The user pushes a rolling sheet slitter sideways along its track by this part, with about 80 N and often in gloves, so at least 25 mm must stay free under the grip. It bridges two faces of the slitter, both in one plane across the track: a flat top, through which an M6 screw comes up from below, and an upright front face 111 mm ahead of that screw, with an M6 thread 40 mm below the level of the top. The slitter works outdoors, and 2,000 handles are needed a year.

A round grip on two curved legs with two flat seats is a natural casting. At 2,000 a year a gravity die is enough, and A356 fills it well and resists weather.

The grip is 26 mm in diameter and 149 mm long, with rounded ends. Its middle is 43 mm above the slitter's top, so 30 mm stays free for gloved fingers.

The push comes from the side, so the legs are ovals with their longer axis, 17 to 22 mm, in that direction. The whole handle is symmetrical about its middle plane. The die parts there, with 2 degrees of draft on the foot, and needs no cores.

Both seats carry 1 to 2 mm of stock and are milled, so the handle meets both faces without strain. The rear leg is tapped M6, 17 mm deep. The front foot is 32 mm high, and its leg rises from the upper part, which leaves the screw below open to a straight key. A spot face gives that screw's head a flat seat.

The model, in CadQuery:

```python
"""Slitter handle."""

from math import radians, tan
import cadquery as cq

M6 = 6
CLEARANCE = {M6: 6.6}
CUT_Y = -50  # the middle of the block whose front face takes the foot
BLOCK_THICK = 26
BLOCK_FRONT = CUT_Y - BLOCK_THICK / 2
CARRIAGE_TOP = 108
GRAB_Z = 151
GRAB_FRONT, GRAB_REAR = -91, 58
GRAB_D, GRAB_END_RADIUS, GRAB_BLEND = 26, 10, 2
GRAB_FRONT_LEG = [(-67, 86, 19, 5), (-69, 98, 20, 9), (-76, 116, 20, 11), (-81, 134, 20, 12), (-80, GRAB_Z, 17, 11)]  # ovals: x, y, width along the track, thickness
GRAB_REAR_LEG = [(48, 106, 22, 18), (48, 125, 20, 15), (46, GRAB_Z, 18, 14)]
GRAB_FOOT, GRAB_FOOT_SPAN, GRAB_SPOT_D = 8, (58, 90), 12
GRAB_FRONT_SCREW_Z, GRAB_REAR_SCREW_Y = 68, GRAB_REAR_LEG[0][0]
GRAB_STOCK, GRAB_DRAFT, GRAB_HOLE_DEPTH = 1.5, 2, 17
REAR = (0, 1, 0)  # points up in this program
UP = (0, 0, 1)  # points along the track in this program


def oval(y, z, width, thickness):
    plane = cq.Plane(origin=(y, z, 0), xDir=UP, normal=REAR)
    return cq.Workplane(plane).ellipse(width / 2, thickness / 2).val()


def slitter_handle_casting():
    """A round grip on two oval legs, parted in its middle plane and with stock on both seats.

    x points to the rear, y up and z along the track; the slitter's top lies at y = 108, and the screw through it at x = 48.
    """
    (low, high), front, rear, r = GRAB_FOOT_SPAN, BLOCK_FRONT - GRAB_FOOT, BLOCK_FRONT + GRAB_STOCK, GRAB_D / 2
    grip = (
        cq.Workplane("XY", origin=(0, GRAB_Z, 0))
        .moveTo(GRAB_FRONT, 0)
        .lineTo(GRAB_FRONT, r - GRAB_END_RADIUS)
        .tangentArcPoint((GRAB_END_RADIUS, GRAB_END_RADIUS))
        .lineTo(GRAB_REAR - GRAB_END_RADIUS, r)
        .tangentArcPoint((GRAB_END_RADIUS, -GRAB_END_RADIUS))
        .lineTo(GRAB_REAR, 0)
        .close()
        .revolve(360, (0, 0, 0), (1, 0, 0))
    )
    foot = (
        cq.Workplane("XY", origin=((front + rear) / 2, (low + high) / 2, 0))
        .placeSketch(cq.Sketch().rect(rear - front, high - low).vertices().fillet(3))
        .extrude(r, taper=GRAB_DRAFT)
        .faces(">Z")
        .edges()
        .fillet(GRAB_BLEND)
        .mirror("XY", union=True)
    )
    front_leg = cq.Workplane(obj=cq.Solid.makeLoft([oval(*row) for row in GRAB_FRONT_LEG]))

    # the rear seat is drafted both ways from the parting plane
    seat_y, seat_z = GRAB_REAR_LEG[0][:2]
    rise = r * tan(radians(GRAB_DRAFT))
    below_seat = (
        cq.Workplane("YZ", origin=(seat_y, 0, 0))
        .polyline([(seat_z, 0), (seat_z + rise, r), (seat_z - r, r), (seat_z - r, -r), (seat_z + rise, -r)])
        .close()
        .extrude(r, both=True)
    )
    rear_leg = cq.Workplane(obj=cq.Solid.makeLoft([oval(*row) for row in GRAB_REAR_LEG])).cut(below_seat)

    # blend the legs into the underside of the grip
    leg_joints = cq.selectors.BoxSelector((GRAB_FRONT, GRAB_Z - r, -r), (GRAB_REAR, GRAB_Z - r / 2, r))
    return foot.union(front_leg).union(rear_leg).union(grip).edges(leg_joints).fillet(GRAB_BLEND)


machined = cq.Workplane("XY", origin=(BLOCK_FRONT, 0, 0)).box(
    2 * CARRIAGE_TOP, CARRIAGE_TOP, 2 * GRAB_D, centered=(False, False, True)
)
front_screw = cq.Workplane("YZ", origin=(BLOCK_FRONT - GRAB_FOOT + GRAB_STOCK, GRAB_FRONT_SCREW_Z, 0))
front_hole = front_screw.circle(CLEARANCE[M6] / 2).extrude(GRAB_FOOT)
front_spot = front_screw.circle(GRAB_SPOT_D / 2).extrude(-2 * GRAB_STOCK)
rear_hole = (
    cq.Workplane("XZ", origin=(GRAB_REAR_SCREW_Y, CARRIAGE_TOP, 0))
    .circle(M6 / 2)
    .extrude(-GRAB_HOLE_DEPTH)
)

result = slitter_handle_casting().cut(machined).cut(front_hole).cut(front_spot).cut(rear_hole)
```
